One shaft has to carry a robot's elbow and, beside it, a levelling rocker. Positions run from the middle of the elbow's eye. Four taper roller bearings of 80 mm bore have the backs of their inner rings at +74, −74, −161 and −225. A loose bush fills the stretch from −74 to −161. A lock nut M80×2, 15 mm wide, bears at −225, and a sealing cap closes the space at −252. The housing's near ear has a 100 mm bore and an outer face at +143, with six M8 threads on a 136 mm circle. The far ear, from −97 to −143, holds the bush in a like bore. A 100 × 140 × 12 mm shaft seal runs on the shaft from +75 to +87. At peak drive torque the elbow carries about 105 kN across the shaft, and it swings but never spins. Build rate: 300 a year.

A single nut should set all four bearings, so everything is stacked against one shoulder at +74. From there an 80 mm journal runs to the thread. It is 0.03 mm under size, so the inner rings slide as the nut sets their preload. A short relief ends it before the M80×2 thread, which stops at −241, 11 mm short of the cap.

Between shoulder and head a 99.96 mm collar fills the ear's bore and carries the seal's lip. The head, 158 × 14 mm, takes the six M8 screws in counterbores and keeps the shaft from turning. A 112 mm boss stands on it.

Half of 105 kN acts about 60 mm from the middle of an ear: 3.2 kN m over 50,300 mm³ is 63 MPa, low for 42CrMo4. The head is turned first. Collar, seat and thread then follow in one chucking, so that they run true, and the two fits are ground. No wheel can grind a sharp inner corner, so the one at +74 has a 1.5 mm radius, which the bearing ring's 2.5 mm chamfer clears, and the one under the head 0.5 mm, inside the 0.8 mm chamfer of the ear's bore.

The model, in FreeCAD:

```python
"""Elbow shaft."""

import math
import FreeCAD as App
import Part
from FreeCAD import Vector

PLAY = 0.04
CONE_PLAY = 0.03  # the journals are f6, so that the inner rings slide as the nut sets them
CLEARANCE = 9
HEAD_D = 13
BORE = 80
COLLAR, SEAL_W, NUT_W, PITCH = 100, 12, 15, 2
EYE, REACH = 176, 143  # reach: from the eye's middle to the shaft's head
SHAFT_HEAD_D, HEAD_T = 158, 14
SCREW, SCREWS, CIRCLE = 8, 6, 136
ROCKER_EYE = 108
ROCKER_Z = -201


def polar(r, angle, z=0):
    return Vector(r * math.cos(math.radians(angle)), r * math.sin(math.radians(angle)), z)


def line(points):
    """Straight edges through points of (r, z)."""
    return Part.makePolygon([Vector(r, 0, z) for r, z in points]).Edges


def root(r, z, radius):
    """The arc in an inner corner, below a shoulder."""
    inset = radius * (1 - math.sqrt(0.5))
    return Part.Arc(Vector(r, 0, z - radius), Vector(r + inset, 0, z - inset), Vector(r + radius, 0, z)).toShape()


ELBOW_CAP, CENTRE_HOLE = (112, 30), 7

# Where the backs of the two inner rings lie
shoulder = EYE / 2 - SEAL_W - 2
nut = ROCKER_Z - ROCKER_EYE / 2 + SEAL_W + 2 + NUT_W + 1

r, collar, head, top = BORE / 2, (COLLAR - PLAY) / 2, SHAFT_HEAD_D / 2, REACH + HEAD_T
end, relief, journal = nut - NUT_W - 1, r - 0.8 * PITCH, r - CONE_PLAY / 2
cap_r, cap_top = ELBOW_CAP[0] / 2, top + ELBOW_CAP[1]

# The grinding wheel's corners: the first clears the bearing ring's 2.5 mm chamfer, the second that of the ear's bore
ROOTS = (1.5, 0.5)

edges = line([
    (0, end + CENTRE_HOLE),
    (CENTRE_HOLE * math.tan(math.radians(30)), end),
    (r - 1.5, end),
    (r, end + 1.5),
    (r, nut - 1),
    (relief, nut - 1),
    (relief, nut + 3),
    (journal, nut + 3),
    (journal, shoulder - ROOTS[0]),
])
edges.append(root(journal, shoulder, ROOTS[0]))
edges += line([
    (journal + ROOTS[0], shoulder),
    (collar - 1, shoulder),
    (collar, shoulder + 2),
    (collar, REACH - ROOTS[1]),
])
edges.append(root(collar, REACH, ROOTS[1]))
edges += line([
    (collar + ROOTS[1], REACH),
    (head, REACH),
    (head, top - 1),
    (head - 1, top),
    (cap_r, top),
    (cap_r, cap_top - 5),
    (cap_r - 5, cap_top),
    (0, cap_top),
    (0, end + CENTRE_HOLE),
])
shaft = Part.Face(Part.Wire(edges)).revolve(Vector(0, 0, 0), Vector(0, 0, 1), 360)

holes = []
sink_d, sink = math.ceil(HEAD_D * 1.08), SCREW - 1
for k in range(SCREWS):
    angle = 180 / SCREWS + 360 * k / SCREWS
    holes.append(Part.makeCylinder(CLEARANCE / 2, HEAD_T + 2, polar(CIRCLE / 2, angle, REACH - 1)))
    holes.append(Part.makeCylinder(sink_d / 2, sink + 1, polar(CIRCLE / 2, angle, top - sink)))

result = shaft.cut(holes)
Part.show(result)
```
